For a sliding current collector, design the plate that joins a brass contact block to its pivot. Datum: the middle of the block's top face, X across, Y along the rail.

The block is 80 (X) by 200 (Y) and 25 thick. Two upright steel cheeks get welded on your plate, 8 thick and 44 long, inner faces at X ±10.5. They hold a pivot 25 above the block. A steel tongue hangs between them, 50 long in Y, ending 18 below the pivot. The shoe should rock 4 to 5° each way and then stop against that tongue.

A cable lug is bolted straight on the brass at X 24, Y 42. Its palm covers X 11 to 57 and Y 29.5 to 54.5, and 200 A flows there. About 200 N presses the shoe down on a dusty floor rail. Ninety a year.

The plate backs the brass and takes the welds, so it's S235, cut to the block's 80 × 200 mm.

Its thickness sets the rocking stop. The tongue ends 7 mm above the brass; a 5 mm plate leaves 2 mm, and over the tongue's 25 mm half length that allows about 4.5°.

Current should pass from brass to lug without steel between. One corner is therefore cut away from X 9 and Y 27.5 out to the edges, which leaves 2 mm round the lug's palm. The cut stays 5.5 mm clear of the cheeks' ends at Y 22.

Three 9 mm holes take M8 screws into the brass, on a 48 × 84 mm pattern whose fourth corner is the lug's bolt.

The plate is laser-cut and tumbled to take off burrs, so it lies flat on the block, and painted after welding. The notch's inner corner has a 3 mm radius.

The model, in CadQuery:

```python
"""Shoe plate. Notched at one corner, so that the cable's lug lies on the bare brass block."""

import cadquery as cq

shoe_w = 80
shoe_t = 5
shoe_l = 200
shoe_bolt_pitch = (48, 84)
lug_notch = (9, 27.5)
clearance = {4: 4.5, 5: 5.5, 6: 6.6, 8: 9, 10: 11, 12: 13.5, 16: 17.5, 20: 22}


def grid(pitch):
    return [(sx * pitch[0] / 2, sy * pitch[1] / 2) for sy in (-1, 1) for sx in (-1, 1)]


shoe_bolts = grid(shoe_bolt_pitch)

x, y, (notch_x, notch_y) = shoe_w / 2, shoe_l / 2, lug_notch

result = (
    cq.Workplane("XY")
    .polyline([(-x, -y), (x, -y), (x, notch_y), (notch_x, notch_y), (notch_x, y), (-x, y)])
    .close()
    .extrude(shoe_t)
    # the three corners of the notch, then the plate's own corners
    .edges("|Z and (not (<X or <Y))")
    .fillet(3)
    .edges("|Z and (<X or <Y)")
    .fillet(5)
    .faces(">Z")
    .workplane(origin=(0, 0, 0))
    .pushPoints(shoe_bolts[:3])
    .hole(clearance[8])
)
```
